Each driven wheel of a 100 kg trolley hangs from the frame by one of these. Take the middle of the axle clamp's top face as zero, x outboard, y along the trolley, z up.

The clamp, 40 wide and 92 long, bolts up from below with four M8 screws, 20 apart in x and 36 in y. Two 6 mm dowels at y ±31 stand 5 out of it. The deck's underside is at z 95.5. Against it runs a 30 x 30 rail along y, centred at x -6. The motor's brake begins at x 25, so stay inside that.

The wheel's middle is at x 80 and carries up to 1,000 N when the load sits over it. Nobody can reach the screws' upper ends once the trolley is built. Make 800 a year, for welding to rail and deck.

The wheel hangs 80 mm outboard, so the main load is an 80 N m moment that tries to tilt it. I fold 5 mm mild steel into a U whose two legs stand across the trolley, edge-on to that moment. Below the rail they are at least 48 wide: 2 x 5 x 48² / 6 = 3,840 mm³, or 21 MPa. The web is the weaker place: it passes the moment on by twisting, 40 N m toward each leg. Across a dowel hole that is 3 x 40,000 / (41.6 x 5²) = 115 MPa in shear, and mild steel yields at about 136. So it holds the 1,000 N with only 1.2 in hand, which leaves little for bumps; 6 mm sheet would give 1.7.

The 48 mm web just clears the brake, by 1 mm. The legs reach up past the rail to the deck, notched 30.8 wide to straddle it. Since the rail sits 6 mm inboard, the legs widen inboard toward the top; this leaves 14.6 mm of leg on each side of the rail to weld to the deck.

Weld nuts on top of the web take the four screws, their pilots in 10.7 mm holes, so no spanner is needed there. The dowels get 6.4 mm holes.

CAD program (build123d, mm):

```python
"""Axle bracket."""

from build123d import *

UP = (Align.CENTER, Align.CENTER, Align.MIN)
DOWN = (Align.CENTER, Align.CENTER, Align.MAX)
DECK_Z = 220
DECK_T = 2.5
UNDER = DECK_Z - DECK_T
TUBE = 30
POST_X = 190
BRACKET_T = 5
NOTCH_PLAY = 0.4
WELD_NUT_PILOT = 10.5
SEAT_X = 196
SEAT_TOP = 122
CLAMP_HOLES = (20, 36)
DOWEL_D = 6
DOWEL_Y = 31
BRACKET_L, BRACKET_WEB, BRACKET_IN = 114, 48, 160


def folded(line, t, plane):
    """The section of a sheet of thickness t, folded square along this middle line with an inside radius of t."""
    line = [Vector(p) for p in line]
    ways = [(b - a).normalized() for a, b in zip(line, line[1:])]
    lefts = [Vector(-w.Y, w.X) * (t / 2) for w in ways]
    shifts = [lefts[0], *(a + b for a, b in zip(lefts, lefts[1:])), lefts[-1]]
    with BuildSketch() as section:
        Polygon(*[p - s for p, s in zip(line, shifts)], *[p + s for p, s in zip(line, shifts)][::-1], align=None)
        for p, s, a, b in zip(line[1:], shifts[1:], ways, ways[1:]):
            inward = s * a.cross(b).Z
            fillet(section.vertices().sort_by_distance(p + inward)[0], t)
            fillet(section.vertices().sort_by_distance(p - inward)[0], 2 * t)
    return plane * section.sketch


high, leg, edge, inner = UNDER - SEAT_TOP, (BRACKET_L - BRACKET_T) / 2, BRACKET_WEB / 2, BRACKET_IN - SEAT_X
with BuildPart() as bracket:
    extrude(folded([(-leg, high), (-leg, BRACKET_T / 2), (leg, BRACKET_T / 2), (leg, high)], BRACKET_T, Plane.YZ), amount=-inner, both=True)
    with BuildSketch(Plane.XZ):  # the legs widen toward the rail
        Polygon((-edge, 0), (edge, 0), (edge, high), (inner, high), (inner, high - 1.5 * TUBE), (-edge, 5 * BRACKET_T), align=None)
    extrude(amount=BRACKET_L, both=True, mode=Mode.INTERSECT)
    with Locations((POST_X - SEAT_X, 0, high)):
        Box(TUBE + 2 * NOTCH_PLAY, BRACKET_L, TUBE, align=DOWN, mode=Mode.SUBTRACT)
    with GridLocations(*CLAMP_HOLES, 2, 2):
        Cylinder(WELD_NUT_PILOT / 2 + 0.1, BRACKET_T, align=UP, mode=Mode.SUBTRACT)
    with GridLocations(0, 2 * DOWEL_Y, 1, 2):
        Cylinder(DOWEL_D / 2 + 0.2, BRACKET_T, align=UP, mode=Mode.SUBTRACT)

result = bracket.part
```
